Each pole of a 12 kV breaker needs an insulating body that stands on an earthed shelf and holds a vacuum interrupter upright; 6,000 are needed a year. From the middle of its foot: four M10 inserts, 16 mm across and 26 long, sit on a 120 mm circle, two in front and two behind, each 30° off the line from front to rear; copper terminals of 65 mm lie at heights 166 and 441, from 58 to 110 mm behind the axis, with flat brackets seating on their inner faces. The interrupter is 104 mm across, between heights 258 and 412, and the arms of a guide under it, at height 255, need steadying. A rod with 82 mm sheds moves 15 mm through the foot, over a 90 mm hole in the shelf. A lid closes the top at 494; its two M4 screws go into inserts, 8 mm across and 16 long, 18 mm to either side of the axis and 66 behind it. The contacts push up with 2400 N at the upper bracket. Cooling air must rise inside, 75 kV impulses must be withstood, and the next pole is 210 mm away.

Epoxy, pressure-gelled round the terminals and inserts, insulates and carries in one piece. Spread over the whole wall, the 2400 N gives less than 2 MPa, so voltage and casting set its thickness: about 13 mm above the foot and 8 at the top. The bore widens from 66 to 68 mm radius, so that the core draws out through the mouth. At the rear it is flat, level with the terminals' inner faces, and the wall is up to 18 mm thick there, where the upper bracket levers on its terminal.

Only 133 mm separate the lower terminal from the shelf. Five rounded ribs lengthen the surface path outside, and an upright collar, 52 mm high round the rod, does so inside. Bosses of 43 mm radius cover the terminals to 3 mm from their ends.

Three ribs in the bore end 0.5 mm under the guide's arms. The foot is 34 mm thick, which leaves 8 mm of resin over the inserts.

The part in CadQuery (millimetres):

```python
"""Pole tube."""

from math import cos, radians, sin, tan
import cadquery as cq

O = (0, 0)


def polar(centre, radius, angle):
    return (centre[0] + radius * cos(radians(angle)), centre[1] + radius * sin(radians(angle)))


SIDES = (-1, 1)
SHELF_Z = 64
FOOT_R = 79
TUBE_R = 76
TUBE_TOP = 558
FOOT_BORE, TUBE_BORE, MOUTH_BORE, FOOT_H = 45, 66, 68, 34
COLLAR_H, COLLAR_T = 52, (6.5, 4)  # the creepage collar in the bore; thick at root and rim
LEDGE_R, LEDGE_W, LEDGE_ANGLES, LEDGE_GAP = 61, 16, (0, 180, 270), 0.5  # ribs in the bore, under the guide bush's arms
RIB_Z, RIB_PITCH, RIBS, RIB_T, RIB_SHIFT = 84, 21, 5, 14, 18
RIM, SPINE = (1.5, 6), [(24, 71), (17, 82, 3)]  # half the width of the spine at its root and at its face, and their distance from the axis
LID_EAR_R = 7
LID_INSERT = (8, 16)
LID_EARS = [(s * 74, 0) for s in SIDES]
LID_SCREWS = [(s * 18, 66) for s in SIDES]  # in the thick rear wall, out of the way between the phases
LOWER_Z, TERMINAL_PITCH = 230, 275
UPPER_Z = LOWER_Z + TERMINAL_PITCH
TERMINAL_D, TERMINAL_IN, TERMINAL_OUT, BOSS_R, BOSS_END = 65, 58, 110, 43, 107
TERMINAL_WAIST = (10, 6, 8, 2)  # start, ramp, floor, depth
FOOT_SCREWS = [polar(O, 60, a) for a in (60, 120, 240, 300)]
INSERT_D, INSERT_L = 16, 26
CERAMIC_Z = 334
CERAMIC_L = 130
CAP_H = 12
BOTTLE_Z = (CERAMIC_Z - CAP_H, CERAMIC_Z + CERAMIC_L + CAP_H)
GUIDE_FLANGE = (62, 3)
LEDGE_Z = BOTTLE_Z[0] - GUIDE_FLANGE[1] - LEDGE_GAP


def outline(*corners, plane="XZ"):
    """A closed outline; a third number rounds that corner. The first corner is sharp."""
    points = [cq.Vector(*c[:2]) for c in corners]
    wire = cq.Workplane(plane).moveTo(*corners[0])
    for i in range(1, len(corners)):
        p = points[i]
        if len(corners[i]) == 2:
            wire = wire.lineTo(p.x, p.y)
            continue
        radius = corners[i][2]
        back = (points[i - 1] - p).normalized()
        ahead = (points[(i + 1) % len(points)] - p).normalized()
        half = back.getAngle(ahead) / 2
        start, end = p + back * (radius / tan(half)), p + ahead * (radius / tan(half))
        middle = p + (back + ahead).normalized() * (radius / sin(half) - radius)
        wire = wire.lineTo(start.x, start.y).threePointArc((middle.x, middle.y), (end.x, end.y))
    return wire.close()


TERMINAL_SEATS = [cq.Plane((0, TERMINAL_IN, z - SHELF_Z), (1, 0, 0), (0, 0, 1)) for z in (LOWER_Z, UPPER_Z)]
FOOT_SEATS = [cq.Plane((*at, 0), (1, 0, 0), (0, -1, 0)) for at in FOOT_SCREWS]
LID_SEATS = [cq.Plane((*at, TUBE_TOP - SHELF_Z), (1, 0, 0), (0, 1, 0)) for at in LID_SCREWS]


def terminal_section(place):
    """A waist without sharp edges keys the terminal in the resin."""
    r, length, (start, ramp, floor, deep) = TERMINAL_D / 2, TERMINAL_OUT - TERMINAL_IN, TERMINAL_WAIST
    return outline((0, 0), (r, 0), (r, start), (r - deep, start + ramp), (r - deep, start + ramp + floor), (r, start + 2 * ramp + floor), (r, length), (0, length), plane=place)


def insert_section(place, d, length):
    """The groove keys an insert in the resin; its buried edge is broken."""
    r, neck, groove, edge = d / 2, round(0.8 * d) / 2, min(5, d / 2 - 1), d / 16
    return outline((0, 0), (r, 0), (r, length - 2 * groove), (neck, length - 2 * groove), (neck, length - groove), (r, length - groove), (r, length - edge), (r - edge, length), (0, length), plane=place)


def pole_bore():
    """It widens toward the mouth, and is flat at the rear, where the brackets seat. An upright collar, which the core draws off, gives 240 of creepage from the lower terminal to the shelf."""
    high, rim, inside, (root, tip) = TUBE_TOP - SHELF_Z, FOOT_H + COLLAR_H, FOOT_BORE + 1, COLLAR_T
    bore = outline((0, 0), (FOOT_BORE, 0), (inside, rim, 1.8), (inside + tip, rim, 1.8), (FOOT_BORE + root, FOOT_H, 3), (TUBE_BORE, FOOT_H, 3), (MOUTH_BORE, high), (0, high)).revolve()
    rear = cq.Workplane().box(2 * TUBE_R, TUBE_R - TERMINAL_IN, high, centered=(True, False, False))
    bore = bore.cut(rear.translate((0, TERMINAL_IN, 0)))
    ledge = cq.Workplane().box(TUBE_R - LEDGE_R, LEDGE_W, LEDGE_Z - SHELF_Z, centered=(False, True, False)).translate((LEDGE_R, 0, 0))
    for angle in LEDGE_ANGLES:
        bore = bore.cut(ledge.rotate((0, 0, 0), (0, 0, 1), angle))
    return bore


high, levels = TUBE_TOP - SHELF_Z, (LOWER_Z - SHELF_Z, UPPER_Z - SHELF_Z)
rim, under_rim, rib = TUBE_R + RIM[0], high - RIM[1], FOOT_R - RIM[0]

tube = outline((0, 0), (FOOT_R, 0), (TUBE_R, under_rim - 1), (rim, under_rim), (rim, high), (0, high)).revolve()

(root_x, root_y), (face_x, face_y, face_r) = SPINE
spine = outline((-root_x, -root_y), (root_x, -root_y), (face_x, -face_y, face_r), (-face_x, -face_y, face_r), plane="XY")
tube = tube.union(spine.extrude(under_rim - 2))

for z in (RIB_Z - SHELF_Z + k * RIB_PITCH for k in range(RIBS)):  # they lengthen the creepage under the lower terminal
    place = cq.Plane((0, RIB_SHIFT, z), (0, -1, 0), (-1, 0, 0))
    section = outline((0, -RIB_T / 2 - 1.5), (rib, -RIB_T / 2, 6.5), (rib, RIB_T / 2, 6.5), (0, RIB_T / 2 + 1.5), plane=place)
    tube = tube.union(section.revolve())

for z in levels:
    place = cq.Plane((0, 0, z), (1, 0, 0), (0, 0, 1))
    tube = tube.union(outline((0, 0), (BOSS_R + 2, 0), (BOSS_R, BOSS_END, 4), (0, BOSS_END), plane=place).revolve())

for at in LID_EARS:
    place = cq.Plane((*at, high), (1, 0, 0), (0, -1, 0))
    ear = outline((0, 0), (LID_EAR_R, 0), (LID_EAR_R, -LID_INSERT[1] - 6, 4), (0, -LID_INSERT[1] - 6), plane=place)
    tube = tube.union(ear.revolve())

tube = tube.cut(pole_bore())
for place in TERMINAL_SEATS:
    tube = tube.cut(terminal_section(place).revolve())
for place in FOOT_SEATS:
    tube = tube.cut(insert_section(place, INSERT_D, INSERT_L).revolve())
for place in LID_SEATS:
    tube = tube.cut(insert_section(place, *LID_INSERT).revolve())

result = tube
```
